An acoustic transducer, 50 mm across, stands on the back of an underwater vehicle. A ring above it keeps ropes and hands off, and four of these posts carry the ring. That makes 48 a year.

The posts stand on the flat top of an aluminium foot, 70 mm across, in M4 holes threaded 8 mm deep on a 62 mm circle. The ring's underside is 57 mm above that top. Each post receives an M3 countersunk screw through the ring, which enters it by 5.2 mm.

Someone may pull sideways on the ring with 150 N, so reckon 38 N at the top of each post. The posts live in sea water and must be easy to replace with simple tools.

A 6 mm rod leaves 3 mm to the transducer and stays within the foot's edge. If the ring gave no help, 38 N x 57 mm = 2.2 N m would bend it at its base, about 100 MPa in 316 stainless bar.

The lower end is an M4 stem 7 mm long, and the full 6 mm shoulder seats on the foot. A 3 mm relief at the shoulder lets the thread run right home. That neck is the weak spot. With the post rocking on the shoulder's edge, it pulls 2.2 N m / 3 mm = 730 N, again about 100 MPa. The post has to be tight, and I want the assembly load-tested. Fill the foot's holes with jointing compound before the posts go in, or the sea will seize the stainless stems in the aluminium.

The top is tapped M3. A 2 mm cross hole 14 mm below it takes a pin to turn the post by. Everything but that hole is lathe work.

The model, in FreeCAD:

```python
"""Guard rod, upright on its own axis. z is measured from the vehicle's axis, 113 mm below the foot's top."""

import math
import FreeCAD as App
import Part
from FreeCAD import Vector

AFT = Vector(-1, 0, 0)
UP = Vector(0, 0, 1)
DOWN = Vector(0, 0, -1)
PITCH = {3: 0.5, 4: 0.7, 5: 0.8, 8: 1.25}  # ISO 261 coarse
DRILL_POINT = math.tan(math.radians(90 - 118 / 2))


def turned(outside, at, along):
    """A turned piece from its contour's corners (station, diameter)."""
    pieces = []
    for (start, d1), (end, d2) in zip(outside, outside[1:]):
        if start == end:
            continue
        base = at + along * start
        if d1 == d2:
            pieces.append(Part.makeCylinder(d1 / 2, end - start, base, along))
        else:
            pieces.append(Part.makeCone(d1 / 2, d2 / 2, end - start, base, along))
    return pieces[0].multiFuse(pieces[1:]).removeSplitter()


def tapped(at, along, m, engaged):
    """A tapped hole for a screw that enters by `engaged`."""
    d = m - PITCH[m]
    depth = engaged + 3.4 * PITCH[m]  # of the full diameter
    tap_depth = engaged + 1.7 * PITCH[m]
    return turned([(-1, m), (tap_depth, m), (tap_depth, d), (depth, d), (depth + d / 2 * DRILL_POINT, 0)], at, along)


FOOT_TOP = 113
GUARD_Z = 170
ROD_D = 6
ROD_OUT = [
    (FOOT_TOP - 7, 4 - 2 * 0.5), (FOOT_TOP - 7 + 0.5, 4),
    (FOOT_TOP - 1.5, 4), (FOOT_TOP - 1.5, 3), (FOOT_TOP, 3),  # relief
    (FOOT_TOP, ROD_D), (GUARD_Z - 0.3, ROD_D), (GUARD_Z, ROD_D - 2 * 0.3),
]

post = turned(ROD_OUT, Vector(0, 0, 0), UP)
rod_hole = tapped(Vector(0, 0, GUARD_Z), DOWN, 3, 5.2)
rod_tommy_hole = Part.makeCylinder(2 / 2, ROD_D + 2, Vector(ROD_D / 2 + 1, 0, GUARD_Z - 14), AFT)  # to screw it in by

result = post.cut(rod_hole).cut(rod_tommy_hole)
Part.show(result)
```
